Requirements for the ring round a small underwater propeller, which guards the blades and adds a little thrust:

- The propeller is 116 mm across. Measured forward from the outlet plane, its hub lies between 11 and 26 mm.
- Three flat struts, 10 mm wide and 120° apart, reach out from the motor. The corners of their ends lie 59.5 mm from the shaft's axis. Each has an M3 thread pointing outward, 39 mm forward of the outlet plane.
- The ring may not reach further than 63 mm from the axis, where a splice plate on the vehicle's frame begins, or more than 3 mm behind the outlet plane.
- The ring carries about 6 N of thrust. The frame takes the heavy knocks.
- Water flows in both directions, since the propeller reverses.
- Fresh water, 2 to 25 °C; light in water; 48 a year.

PVC pipe is already a ring, does not corrode and weighs little in water. Each duct is parted off and turned from it, which needs no mould for 48 a year.

The bore is 119 mm, so the struts' corners bear on it and the blade tips run 1.5 mm clear. A wall of 2.5 mm brings the outside to 124 mm, which leaves only 1 mm to the splice plate. The screws' button heads stand 1.65 mm proud, so none may point straight at the plate; turned 15° aside, a head clears it by about 1 mm. The wall is ample for 6 N shared by three screws.

The length of 45 mm covers the whole propeller and carries on 6 mm past the strut screws, so their 3.4 mm holes do not break out at the edge. The holes are drilled in a jig, 120° apart.

At the inlet the bore's radius opens by 1 mm over 2 mm of length. The outlet has a smaller bevel for reversed flow, and the outer edges are eased too.

CAD program (CadQuery, mm):

```python
"""Duct. The outlet plane is z = 0, and forward is -z."""

import cadquery as cq

CLEAR = {2.5: 2.9, 3: 3.4, 4: 4.5, 5: 5.5, 6: 6.6}
EDGE = 0.5  # chamfers and lead-ins
DUCT_D, DUCT_WALL, DUCT_L, DUCT_SCREW_Z = 124, 2.5, 45, -39

DUCT_R, DUCT_BORE_R = DUCT_D / 2, DUCT_D / 2 - DUCT_WALL
DUCT_PROFILE = [(DUCT_BORE_R + EDGE, 0), (DUCT_R - EDGE, 0), (DUCT_R, -2), (DUCT_R, 1 - DUCT_L), (DUCT_R - EDGE, -DUCT_L),
                (DUCT_BORE_R + 1, -DUCT_L), (DUCT_BORE_R, 2 - DUCT_L), (DUCT_BORE_R, -1)]

part = cq.Workplane("XZ").polyline(DUCT_PROFILE).close().revolve(360, (0, 0, 0), (0, 1, 0))

hole = (
    cq.Workplane("YZ", origin=(DUCT_R, 0, DUCT_SCREW_Z))
    .circle(CLEAR[3] / 2)
    .extrude(-(DUCT_WALL + 1))
)
for a in (0, 120, 240):
    part = part.cut(hole.rotate((0, 0, 0), (0, 0, 1), a))

result = part
```
